- Ends the stack of stages in a vertical water pump. Water comes up through its middle and must turn outward, into the ring-shaped space that leads it down again outside the stack.
- Heights in mm from its underside.
- Last chamber: a socket of 136.1 bore takes this part's lower edge, and reaches up to 6.
- Seven stainless return vanes, between radius 30 and 62, are fixed underneath.
- Pump head: a 160 bore from 3 to 23 high must centre the stack. From its face at 23, four rubber studs, 10 across at radius 73, stand down 5 when free.
- Two straps on ±x, 20 wide and 3 thick, hook in 7 above the datum and pull down with 0.65 kN each.
- Flow: 21 m³/h, at up to 90 °C.
- One per pump, 6,000 a year.

This part turns the flow, anchors the straps and centres the stack. A drawn cup of 1 mm stainless 304 does all three, and welds to the vanes below.

The cup is 136 mm across and 20 mm high. Its top edge turns outward to a rim of 159.7 mm, which fits the head's bore with 0.15 mm a side. The rubber studs press on that rim, squeezed from 5 to 3 mm.

Water leaves through 24 holes of 11 mm in the wall. They total 2,280 mm², but the chamber's socket covers the lowest 1.5 mm of each and leaves 2,090 mm² open, so 21 m³/h passes at 0.00583/0.00209 = 2.8 m/s. The spacing would allow 28 holes; the four nearest the straps are left out, because they would break into the hooks' slots.

Each slot is 21 × 7 mm. The hook bears on its lower edge with 650/(20 × 1) = 33 MPa, which thin stainless stands easily.

CAD program (build123d, mm):

```python
"""Top diffuser."""

from build123d import *

LEDGE_D = 160
SHEET = 1
CHAMBER_D = 136
CHAMBER_HOLE, CHAMBER_BEND_R = 58, 2
DIFFUSER_H, DIFFUSER_HOLE, DIFFUSER_HOLES = 20, 11, 28
DIFFUSER_RIM_D = LEDGE_D - 0.3  # the rim centres the top of the stack in the head
STRAP_W = 20
STRAP_SLOT_Z = 7
STRAP_SLOT_H = 7
UP = (Align.CENTER, Align.CENTER, Align.MIN)
CUT = Mode.SUBTRACT


def outline(*corners, plane=Plane.XZ):
    """A closed outline through corners (u, v), or (u, v, radius) where it is rounded."""
    with BuildSketch(plane) as sketch:
        Polygon(*[corner[:2] for corner in corners], align=None)
        for u, v, *radius in corners:
            if radius:
                fillet(sketch.vertices().sort_by_distance((u, v, 0))[0], radius[0])
    return sketch.sketch


def sheet_outline(thickness, *path, plane=Plane.XZ):
    """The section of a formed sheet: path is its middle line, with the inside radius at each bend."""
    points = [Vector(*p[:2]) for p in path]
    ways = [(b - a).normalized() for a, b in zip(points, points[1:])]
    sides = {1: [], -1: []}
    for given, point, before, after in zip(path, points, [ways[0], *ways], [*ways, ways[-1]]):
        mitre = Vector(-before.Y - after.Y, before.X + after.X) * (thickness / 2 / (1 + before.dot(after)))
        for side, corners in sides.items():
            corner = point + mitre * side
            outside = side * before.cross(after).Z < 0
            corners.append((corner.X, corner.Y, *[radius + thickness * outside for radius in given[2:]]))
    return outline(*sides[-1], *sides[1][::-1], plane=plane)


BOTH_SIDES = [Rot(0, 0, 0), Rot(0, 0, 180)]
WALL_R = (CHAMBER_D - SHEET) / 2
FLOOR_PATH = [(CHAMBER_HOLE / 2, SHEET / 2), (WALL_R, SHEET / 2, CHAMBER_BEND_R)]
DIFFUSER_PATH = [*FLOOR_PATH, (WALL_R, DIFFUSER_H - SHEET / 2, CHAMBER_BEND_R), (DIFFUSER_RIM_D / 2, DIFFUSER_H - SHEET / 2)]
DIFFUSER_PORTS = [Rot(0, 0, angle) * Pos(WALL_R, 0, DIFFUSER_H / 2) * Rot(0, 90, 0)
                  for angle in [(k + 0.5) * 360 / DIFFUSER_HOLES for k in range(DIFFUSER_HOLES)] if 15 < angle % 180 < 165]


def pressing(thickness, path):
    with BuildPart() as shell:
        revolve(sheet_outline(thickness, *path), Axis.Z)
    return shell.part


with BuildPart() as diffuser:
    add(pressing(SHEET, DIFFUSER_PATH))
    with Locations(DIFFUSER_PORTS):
        Cylinder(DIFFUSER_HOLE / 2, 6, mode=CUT)
    with Locations([side * Pos(WALL_R, 0, STRAP_SLOT_Z) for side in BOTH_SIDES]):
        Box(6, STRAP_W + 1, STRAP_SLOT_H, align=UP, mode=CUT)

result = diffuser.part
```
